- Front bumper of a serving robot: it must sense a touch on front or flank and spring back.
- Datum: floor, mid-plane, drive axle.
- Body behind it: 462 mm wide, front 233 mm ahead, bowed, with 135 mm corners.
- It slides 8 mm astern on four 12 mm posts with 7 mm necks, at (±82, 208 ahead) and (±199, 124 ahead). Their shoulders are 63.5 mm up; 16 mm washers sit 3.3 mm higher.
- Two 11 mm springs push it forward at ±47.5, 57.5 mm up.
- Two rubber stops, 20 mm across, stand at ±11.5, 57.5 mm up, with their faces 233.7 ahead; they take the wall after 3.3 mm.
- Switch plungers point ahead, with tips at (±30, 236.5 ahead, 49 up) and (±205, 113 ahead, 46 up). They open after 2 mm.
- The floor plate's edge, 229.3 mm ahead at the middle and 36 to 42.35 mm up, is the last stop; no blow may reach the necks.
- Ankles, chair legs, wet floors. It must end ahead of the axle.
- 2,000 a year.

One piece has to wrap three sides and carry every seat for posts, springs and switches, so it is moulded in ABS. The wall is about 3.6 mm with 1 degree of draft inside, under a 3 mm top flange, and runs from 37 to 71.5 mm above the floor. Below a crease at 48 mm its outside tucks in, so it thins to 2.5 mm where it meets the floor plate and to 1.2 mm at the foot. It stands 8 mm ahead of the body, equal to its travel, so fully pushed it is flush.

Four cups in the flange ride on the posts' shoulders. Their slots are 16 mm long: 7 for the neck, 8 of travel and 1 spare, so the wall meets the plate before a neck is struck.

The front slots are 7.6 mm wide and guide it. The rear ones are 11 mm, so a touch on a flank slews the bumper about the front pair and works that corner's switch.

The front plungers bear on the wall itself. Two ribs, 24 mm wide, hang from the flange for the corner ones, and pairs of thin ribs keep the springs in place. The ends are cut on a slant, 46 mm ahead of the axle at the top and 21 at the foot; a 16 mm radius on the upper corner leaves the top ending 52 mm ahead.

The model, in CadQuery:

```python
"""Bumper. The robot faces -y, so ahead is negative; x = 0 is the mid-plane, y = 0 the drive axle and z = 0 the floor."""

import math
import cadquery as cq

BUMPER_PLAN = (235, 241, 850, 850, 138)
BUMPER_Z, BUMPER_CREASE, BUMPER_TOP, BUMPER_R = 37, 48, 71.5, 9
BUMPER_WALL, BUMPER_FLANGE, BUMPER_FLANGE_T, BUMPER_TUCK = 3.6, 16, 3, 2.4
BUMPER_END, BUMPER_END_R = (-46, -21), 16  # y of its slanted end at the top and at the foot
BUMPER_TRAVEL = 8  # the switches open after 2, rubber takes it from 3.3, and at 8 the wall lies on the floor plate's edge, flush with the body
GUIDES = [(s * x, y) for x, y in ((82, -208), (199, -124)) for s in (-1, 1)]
GUIDE_NECK = 7
GUIDE_SPARE = 1
GUIDE_PLAYS = (0.6, 0.6, 4, 4)  # across each slot: a touch on a flank slews the bumper about the front pair, and works that corner's switch
GUIDE_Z, GUIDE_CUP = 63.5, (21, 26)  # underside and room of the cups that ride on the guides; their screws pass under the body
SPRING_X = 47.5
SPRING_Z = 57.5
SPRING_D = 11
CORNER_TRIP_X = 205
CORNER_RIB = (30, 2.4)
SIDES = (-1, 1)
BAND = 60  # how far in from the outline the bumper's blank reaches, past its cups


def tan(degrees):
    return math.tan(math.radians(degrees))


def plan_centres(half_w, half_l, side_r, end_r, corner_r):
    """Centres of the side, corner and end arcs of a bowed square, in its first quadrant."""
    side, end = cq.Vector(half_w - side_r, 0), cq.Vector(0, half_l - end_r)
    a, b, span = side_r - corner_r, end_r - corner_r, (end - side).Length
    along, way = (a * a - b * b + span * span) / (2 * span), (end - side).normalized()
    return side, side + way * along + cq.Vector(-way.y, way.x) * math.sqrt(a * a - along * along), end


def swept(sizes, section):
    """A closed section in x and z, with x = 0 on the outline, swept round the front half of a bowed square."""
    _, _, side_r, end_r, corner_r = sizes
    side, corner, end = plan_centres(*sizes)
    a, b = (math.degrees(math.atan2(corner.y - centre.y, corner.x - centre.x)) for centre in (side, end))
    arcs = [
        ((side.x, 0, 0), side_r, -a, a),
        ((corner.x, -corner.y, 0), corner_r, -b, b - a),
        ((0, -end.y, 0), end_r, b - 180, 180 - 2 * b),
        ((-corner.x, -corner.y, 0), corner_r, a - 180, b - a),
        ((-side.x, 0, 0), side_r, -180, a),
    ]
    parts = []
    for centre, radius, start, angle in arcs:
        part = cq.Solid.revolve(section, [], angle, cq.Vector(-radius, 0, 0), cq.Vector(-radius, 0, 1))
        part = part.translate(cq.Vector(radius, 0, 0)).rotate(cq.Vector(0, 0, 0), cq.Vector(0, 0, 1), start)
        parts.append(part.translate(cq.Vector(*centre)))
    return cq.Workplane(obj=parts[0].fuse(*parts[1:]).clean())


def section(*steps):
    """A closed section through corners (inset, z)."""
    return cq.Wire.makePolygon([cq.Vector(-inset, 0, z) for inset, z in steps], close=True)


def rounded(size, radius, centres):
    """Rounded rectangles on the given centres."""
    return cq.Sketch().push(centres).rect(*size).reset().vertices().fillet(radius)


def rib(length, thick, high, at):
    """A drafted rib whose root is centred on at; a negative height hangs it down."""
    return cq.Workplane("XY", origin=at).rect(length, thick).extrude(high, taper=0.6)


def behind_bumper():
    """What lies under the bumper's top and ahead of its slanted ends."""
    top, (y_top, y_foot) = BUMPER_TOP + 0.1, BUMPER_END
    slope = (y_foot - y_top) / (BUMPER_TOP - BUMPER_Z)
    return (
        cq.Workplane("YZ", origin=(-400, 0, 0))
        .polyline([(-400, top), (-400, -20), (y_foot + slope * (BUMPER_Z + 20), -20), (y_top, top)])
        .close()
        .extrude(800)
        .edges(cq.selectors.NearestToPointSelector((0, y_top, top)))
        .fillet(BUMPER_END_R)
    )


BUMPER_UNDER = BUMPER_TOP - BUMPER_FLANGE_T


def bumper_wall_y(x, z):
    """The inside of the bumper's front wall."""
    radius = BUMPER_PLAN[3] - BUMPER_WALL - (z - BUMPER_Z) * tan(1)
    return BUMPER_PLAN[3] - BUMPER_PLAN[1] - math.sqrt(radius ** 2 - x ** 2)


CUP_CENTRES = [(x, y - (BUMPER_TRAVEL + GUIDE_SPARE) / 2) for x, y in GUIDES]
CUP_OUTSIDE = [v + 2 * BUMPER_FLANGE_T for v in GUIDE_CUP]
CORNER_RIB_Y = CUP_CENTRES[-1][1] + (GUIDE_CUP[1] + BUMPER_FLANGE_T) / 2


def bumper_blank():
    """The outside of the bumper, with its top edge rounded."""
    top = cq.Vector(-(BUMPER_TOP - BUMPER_CREASE) * tan(2), BUMPER_TOP)
    across = cq.Vector(BUMPER_R, 0)
    up = (top - cq.Vector(0, BUMPER_CREASE)).normalized() * BUMPER_R
    centre = top - across - up
    blend = [centre + across * math.cos(t * math.pi / 16) + up * math.sin(t * math.pi / 16) for t in range(9)]
    profile = (
        cq.Workplane("XZ")
        .moveTo(-BAND, BUMPER_Z)
        .lineTo(-BUMPER_TUCK, BUMPER_Z)
        .lineTo(0, BUMPER_CREASE)
        .lineTo(blend[0].x, blend[0].y)
        .spline([(p.x, p.y) for p in blend[1:]], tangents=[(up.x, up.y), (-1, 0)], includeCurrent=True)
        .lineTo(-BAND, BUMPER_TOP)
        .close()
    )
    return swept(BUMPER_PLAN, profile.val())


def bumper_room():
    """The inside of the bumper, less the ribs that seat its springs and work its corner switches."""
    room = swept(BUMPER_PLAN, section(
        (BUMPER_WALL - tan(1), BUMPER_Z - 1),
        (BUMPER_WALL + (BUMPER_UNDER - 4 - BUMPER_Z) * tan(1), BUMPER_UNDER - 4),
        (BUMPER_WALL + 2, BUMPER_UNDER - 1.5),
        (BUMPER_WALL + 4.5, BUMPER_UNDER),
        (BAND + 10, BUMPER_UNDER),
        (BAND + 10, BUMPER_Z - 1),
    ))
    for s in SIDES:
        room = room.cut(rib(*CORNER_RIB, -26, (s * (CORNER_TRIP_X + CORNER_RIB[0] / 2 - 6), CORNER_RIB_Y, BUMPER_UNDER + 1)))
        for t in SIDES:
            room = room.cut(rib(2.2, 14, -18, (s * SPRING_X + t * (SPRING_D / 2 + 1.5), bumper_wall_y(SPRING_X, SPRING_Z), BUMPER_UNDER + 1)))
    return room


def guide_pockets():
    return (
        cq.Workplane("XY", origin=(0, 0, GUIDE_Z + BUMPER_FLANGE_T))
        .placeSketch(rounded(GUIDE_CUP, 5, CUP_CENTRES))
        .extrude(BUMPER_TOP - GUIDE_Z, taper=-1.5)
    )


def flange_opening():
    """What is open behind the flange, round the cups."""
    low, high = BUMPER_UNDER - 1, BUMPER_TOP + 1
    opening = swept(BUMPER_PLAN, section((BUMPER_FLANGE, low), (BUMPER_FLANGE, high), (BAND + 10, high), (BAND + 10, low)))
    return opening.cut(
        cq.Workplane("XY", origin=(0, 0, low))
        .placeSketch(rounded(CUP_OUTSIDE, 5 + BUMPER_FLANGE_T, CUP_CENTRES))
        .extrude(high - low)
    )


def make_bumper():
    bumper = bumper_blank().cut(bumper_room()).cut(flange_opening())
    cups = (  # cups that slide on the guides
        cq.Workplane("XY", origin=(0, 0, BUMPER_UNDER))
        .placeSketch(rounded(CUP_OUTSIDE, 5 + BUMPER_FLANGE_T, CUP_CENTRES))
        .extrude(GUIDE_Z - BUMPER_UNDER, taper=1.5)
    )
    bumper = bumper.union(cups).cut(guide_pockets())
    for centre, play in zip(CUP_CENTRES, GUIDE_PLAYS):
        slot = (GUIDE_NECK + play, GUIDE_NECK + BUMPER_TRAVEL + GUIDE_SPARE)
        bumper = bumper.cut(
            cq.Workplane("XY", origin=(0, 0, GUIDE_Z))
            .placeSketch(rounded(slot, GUIDE_NECK / 2 - 0.2, [centre]))
            .extrude(BUMPER_FLANGE_T)
        )
    return bumper.intersect(behind_bumper())


result = make_bumper()
```
